Two cranks on one hand-turned shaft lift the bypass slides of a live meter socket. Design the crank; we need 30,000 a year.

Measure along the shaft from the socket's middle. The shaft is 10 mm thick, earthed, and cross-drilled at 41 mm for a 4 x 22 mm spring pin. The slide is a plate from 52 to 54.5 mm, with a live blade right behind it, whose near edge stays 21.3 mm from the shaft's axis. It has a slot 8.3 mm wide, square to its travel, for a driving pin at 22 mm radius, and a long slot 14.3 mm wide, through which the shaft passes and on which the slide is guided.

The crank swings 75 degrees. At both ends its flank lands on short fixed faces, 16.4 to 20.5 mm out along the crank. They lie on a line that runs 8.5 mm off its centre line at the shaft and 6 mm off at 22 mm radius. 

The hand gives 150 N at 190 mm, shared by two cranks: 14.3 N·m each. At the driving pin that is 650 N in mid-swing and 820 N at the ends, 37.5 degrees to either side. Shaft and blade must stay insulated from each other.

The crank stands between an earthed shaft and live copper, so it has to be plastic, yet it passes 14.3 N·m. I mould it in flame-retardant PA6-GF30.

The spring pin is the hard spot. Two bosses widen the 18 mm hub to 22 mm, the pin's full length. Each side then carries 14.3 N·m / 16 mm = 890 N on 4 x 6 mm, or 37 MPa. In the bare hub it would be about 64 MPa.

The driving pin is 8 mm thick and ends 0.2 mm short of the blade. At 820 N its shear is 820 / 47 mm² = 17 MPa. Next to it, a 14 mm sleeve around the shaft guides the slide.

The arm tapers from 17 to 12 mm wide, so that its flanks match the stops. It is 7 mm thick and hollowed from one side to a 3.5 mm web, which keeps the walls even.

The part is moulded along its bore, with side cores for the cross hole. The core needs draft, so the bore is drilled to 10.1 mm afterwards.

CAD program (build123d, mm):

```python
"""Rotor. Insulating crank on the shaft; z runs along the shaft, from the inner end of the hub."""

from build123d import *

DRAFT = 1
SHAFT_D = 10
CRANK_R, CRANK_PIN, HUB_D, SLEEVE_D, SLEEVE_L, ROTOR_X = 22, 8, 18, 14, 3.5, 36
CROSS_PIN_X, CROSS_PIN_D, CROSS_PIN_L = 41, 4, 22
CRANK_ROOT = HUB_D / 2 - 0.5
CRANK_HEAD = CRANK_PIN / 2 + 2
CRANK_DEPTH = 7
SLIDE_X = 52
SLIDE_T = 2.5
ROTOR_FACE, ROTOR_BORE, ROTOR_POCKET = SLIDE_X - 0.4 - ROTOR_X, SHAFT_D + 0.1, 6
ON_Z = (Align.CENTER, Align.CENTER, Align.MIN)
UNDER_Z = (Align.CENTER, Align.CENTER, Align.MAX)


def outline(points, radius=0):
    """A polygon with rounded corners."""
    with BuildSketch(mode=Mode.PRIVATE) as face:
        Polygon(*points, align=None)
        if radius:
            fillet(face.vertices(), radius)
    return face.sketch


def pad(face, axis, start, end, mode=Mode.ADD, taper=0):
    """Arguments to extrude a face along an axis; it is drawn in y-z, x-z or x-y."""
    plane, sign = {"x": (Plane.YZ, 1), "y": (Plane.XZ, -1), "z": (Plane.XY, 1)}[axis]
    return dict(to_extrude=plane.offset(sign * start) * face, amount=sign * (end - start), mode=mode, taper=taper)


def cut(face, axis, start, end, taper=0):
    return pad(face, axis, start, end, Mode.SUBTRACT, taper)


drilled = True

face, root, head = ROTOR_FACE, CRANK_ROOT, CRANK_HEAD
with BuildPart() as rotor:
    with BuildSketch(Plane.XY.offset(face)):
        with Locations((CRANK_R / 2, 0)):
            SlotCenterToCenter(CRANK_R, 2 * head)
        Polygon((0, -root), (CRANK_R, -head), (CRANK_R, head), (0, root), align=None)
    extrude(amount=-CRANK_DEPTH, taper=DRAFT / 2)
    extrude(**cut(outline([(0, 2.5 - root), (CRANK_R + 2.5, 2.8 - head), (CRANK_R + 2.5, head - 2.8), (0, root - 2.5)], 2.5), "z", face - CRANK_DEPTH, face - 3.5, DRAFT))
    Cone(HUB_D / 2 - 0.25, HUB_D / 2, face, align=ON_Z)
    with BuildSketch(Plane.XY.offset(face)):  # bosses for the cross pin
        SlotOverall(CROSS_PIN_L, 2.5 * CROSS_PIN_D, rotation=90)
    extrude(amount=-face, taper=DRAFT / 2)
    with Locations(*[(0, y, face) for y in (-HUB_D / 2, HUB_D / 2)]):  # cored behind the pin
        Cone(1.3, 1.4, ROTOR_POCKET, align=UNDER_Z, mode=Mode.SUBTRACT)
    with Locations((0, 0, face)):
        Cone(SLEEVE_D / 2, SLEEVE_D / 2 - 0.05, SLEEVE_L, align=ON_Z)
    with Locations((CRANK_R, 0, face)):
        Cylinder(CRANK_PIN / 2, SLIDE_T + 0.2, align=ON_Z)
        Hole(1)
    Cone(SHAFT_D / 2 - 0.2, SHAFT_D / 2 - 0.6, face + SLEEVE_L, align=ON_Z, mode=Mode.SUBTRACT)
    if drilled:
        Hole(ROTOR_BORE / 2)
    with Locations(Plane.XZ * Pos(0, CROSS_PIN_X - ROTOR_X)):
        Hole(CROSS_PIN_D / 2)

result = rotor.part
```
